- Carries the instruments in a drone's sealed nose. Datum: its centre; x across, y aft.
- It stands on four posts, 6.4 mm across, at x ±45 and y ±20, with 2.9 mm screws whose heads are 5.5 mm.
- On top, stuck with foam tape: the flight controller, 73 × 46 mm, in the middle; the power module, 35 × 50 mm, at x −70; the radio receiver, 38 × 50 mm, at x +70.
- Underneath, also taped: the satellite receiver, 60 × 40 mm, in the middle.
- Together they weigh 0.2 kg. Landings reach 2 g.
- Two columns, 10 mm across, rise at x ±78, y −33.
- It comes out with its instruments for service.
- 300 a year.

The load is only 0.2 × 9.81 × 2 = 4 N, so a flat plate is enough and needs no folds. It is laser cut from 1.9 mm 5052 sheet, tumbled and anodised; no tool is needed for 300 a year.

The instruments set the outline. They span 176.5 mm across and 50 mm fore and aft, and the plate is 186 × 52 mm, so every case has full support for its tape. Its front edge, at y −26, passes 2 mm behind the columns. The corners are rounded to 6 mm.

The four 3.4 mm holes sit in the gaps between the controller and its neighbours, at least 14 mm wide, so a screwdriver reaches all the screws with the instruments in place. The receiver underneath fits between the posts. With the leads unplugged, four screws free the whole set.

CAD program (CadQuery, mm):

```python
"""Tray."""

import cadquery as cq

M3_CLEAR = 3.4
PLATE_T = 1.9
TRAY_W = 186
TRAY_L = 52
TRAY_HOLES = (90, 40)


result = (
    cq.Workplane("XY")
    .rect(TRAY_W, TRAY_L)
    .extrude(PLATE_T)
    .edges("|Z")
    .fillet(6)
    .cut(
        cq.Workplane("XY")
        .rect(*TRAY_HOLES, forConstruction=True)
        .vertices()
        .circle(M3_CLEAR / 2)
        .extrude(PLATE_T)
    )
)
```
